- Housing at the tip of a robot's welded forearm; it holds the wrist's bearing and gearing in grease. Datum: its lower face, z up.
- Forearm plates, 5 mm thick, join it from one side: 120 mm wide, from z = 4 to 133.
- Crossed roller bearing, 120 mm outside and 15 mm high, lower face at z = 33, eight M5 screws on 105 mm.
- Shaft seal, 75 x 90 x 8 mm, from z = 20 to 28.
- Gear ring: 120 mm spigot, 148 mm flange seated at z = 90, six M6 screws on 136 mm.
- Tool flange, 125 mm across, turns below, its top at z = 13.
- A 9 mm motor cable enters from the forearm at z = 117. A lid closes the top.
- Bearing load: 260 N m of tilt, 1.3 kN down, 0.76 kN sideways.
- The grease must be drainable. 200 a year.

Everything inside is round and shares one axis, so I turn the hub from thick-walled S355 tube. The seats for bearing and gear ring are finished after welding, because the weld pulls them out of round.

The gear ring's flange sets the size: a 150 mm bore above z = 90 and a 10 mm wall make 170 mm outside. Below that the bore drops to the bearing's 120 mm, which leaves a stiff 25 mm wall where the tilting load comes in.

Under the bearing is a floor 17 mm thick. Its M5 threads are 9 mm deep and blind, so no grease leaks past the screws. The seal sits in the same floor. The lower mouth is 128 mm, 1.5 mm clear of the tool flange all round.

A drain thread, M8 x 1, enters the grease space at z = 55. The cable has a 16 mm hole, room for a grommet. Four 6.6 mm holes on 138 mm hold the hub in the welding and milling fixtures; they run outside both bearing bore and mouth.

The part in build123d (millimetres):

```python
"""Wrist hub."""

import math
from build123d import *

PITCH = {3: 0.5, 4: 0.7, 5: 0.8, 6: 1, 8: 1.25, 10: 1.5, 12: 1.75, 14: 2, 16: 2, 20: 2.5}
CLEAR = {3: 3.4, 4: 4.5, 5: 5.5, 6: 6.6, 8: 9, 10: 11, 12: 13.5, 14: 15.5, 16: 17.5, 20: 22}
TAP_DRILL = {3: 2.5, 4: 3.3, 5: 4.2, 6: 5, 8: 6.8, 10: 8.5, 12: 10.2, 14: 12, 16: 14, 20: 17.5}
MILLED = 0.06  # a seat that is milled after welding is this much over the bought unit's size
LEAD_IN = 0.8
DRAIN_PLUG = 8
COVER_SCREWS = 4
WRIST_D = 170
WRIST_H = 133
WRIST_BORE = 150
CROSS_OD = 120
CROSS_PITCH = 85
CROSS_PCO = 105
CROSS_N = 8
CROSS_Z, WRIST_WEB, WRIST_STEP, WRIST_MOUTH, WRIST_FIXTURE_PCD = 33, 16, 90, 128, 138
SEAL = (75, 90, 8)
SEAL_Z = 20
SPLINE_RING_PCD = 136
SPLINE_RING_N = 6
WRIST_DRAIN_Z = 55
WRIST_DRAIN_THREAD = 11
WRIST_CABLE_HOLE = (16, 117)
DOWN = (Align.CENTER, Align.CENTER, Align.MAX)
FACE_FRONT = Rot(90, 0, 0)  # z to the front, y up
FACE_LEFT = Rot(0, -90, 0)


def polar(r, turn):
    return r * math.cos(math.radians(turn)), r * math.sin(math.radians(turn))


def bolt_circle(d, count, start=0.0):
    return [polar(d / 2, start + 360 * k / count) for k in range(count)]


def on(points, z=0.0, facing=Rot(0, 0, 0)):
    """Places at height z over points in the plane."""
    return [Pos(x, y, z) * facing for x, y in points]


def chamfered(points):
    """A corner (r, z, c) is broken by c."""
    out = []
    for before, p, after in zip(points[-1:] + points, points, points[1:] + points[:1]):
        if len(p) == 2:
            out.append(p)
        else:
            out += [tuple(p[i] + (q[i] - p[i]) * p[2] / math.dist(p[:2], q[:2]) for i in (0, 1)) for q in (before, after)]
    return out


def outline(points, plane=Plane.XY):
    with BuildSketch(plane) as sketch:
        with BuildLine():
            Polyline(*chamfered(list(points)), close=True)
        make_face()
    return sketch.sketch


def half_section(points):
    """The sketch of a round piece from its (r, z) corners."""
    return outline(points, Plane.XZ)


def drilled(d, depth):
    Cylinder(d / 2, depth, align=DOWN, mode=Mode.SUBTRACT)


def drill_depth(size, depth):
    return depth + 3 * PITCH[size]


def tapped(size, depth):
    """A blind thread, with the tap drill's hole three pitches deeper."""
    drilled(size, depth)
    drilled(TAP_DRILL[size], drill_depth(size, depth))


SEAL_TOP, WRIST_SEAT = SEAL_Z + SEAL[2], CROSS_OD + MILLED
WRIST_HUB_SECTION = [(WRIST_MOUTH / 2, 0, LEAD_IN), (WRIST_D / 2, 0, 1), (WRIST_D / 2, WRIST_H, 0.5), (WRIST_BORE / 2, WRIST_H, LEAD_IN), (WRIST_BORE / 2, WRIST_STEP), (WRIST_SEAT / 2, WRIST_STEP, 1),
                     (WRIST_SEAT / 2, CROSS_Z), (CROSS_PITCH / 2 + 4, CROSS_Z), (CROSS_PITCH / 2 + 4, CROSS_Z - 1.5), (SEAL[1] / 2 - 4, CROSS_Z - 1.5), (SEAL[1] / 2 - 4, SEAL_TOP),
                     (SEAL[1] / 2, SEAL_TOP), (SEAL[1] / 2, WRIST_WEB, 1), (WRIST_MOUTH / 2, WRIST_WEB)]
CROSS_OUTER_SCREWS = bolt_circle(CROSS_PCO, CROSS_N)
SPLINE_RING_SCREWS = bolt_circle(SPLINE_RING_PCD, SPLINE_RING_N, 30)
WRIST_COVER_SCREWS = bolt_circle((WRIST_D + WRIST_BORE) / 2, COVER_SCREWS, 45)
WRIST_FIXTURE = [at for turn in (0, 60) for at in bolt_circle(WRIST_FIXTURE_PCD, 2, turn)]  # for the screws of the welding and milling fixtures
WRIST_DRAIN, WRIST_WALL = Pos(0, -WRIST_D / 2, WRIST_DRAIN_Z) * FACE_FRONT, (WRIST_D - CROSS_OD) / 2

with BuildPart() as hub:
    revolve(half_section(WRIST_HUB_SECTION), Axis.Z)
    with Locations(*on(CROSS_OUTER_SCREWS, CROSS_Z)):
        tapped(5, 9)  # blind, as grease lies over them
    with Locations(*on(SPLINE_RING_SCREWS, WRIST_STEP)):
        tapped(6, 13)
    with Locations(*on(WRIST_FIXTURE, WRIST_STEP)):
        drilled(CLEAR[6], WRIST_STEP)
    with Locations(*on(WRIST_COVER_SCREWS, WRIST_H)):
        tapped(4, 10)
    with Locations(WRIST_DRAIN):
        drilled(DRAIN_PLUG, WRIST_DRAIN_THREAD)
        drilled(DRAIN_PLUG - 1, WRIST_WALL + 1)
    with Locations(Pos(-WRIST_D / 2, 0, WRIST_CABLE_HOLE[1]) * FACE_LEFT):
        drilled(WRIST_CABLE_HOLE[0], 15)

result = hub.part
```
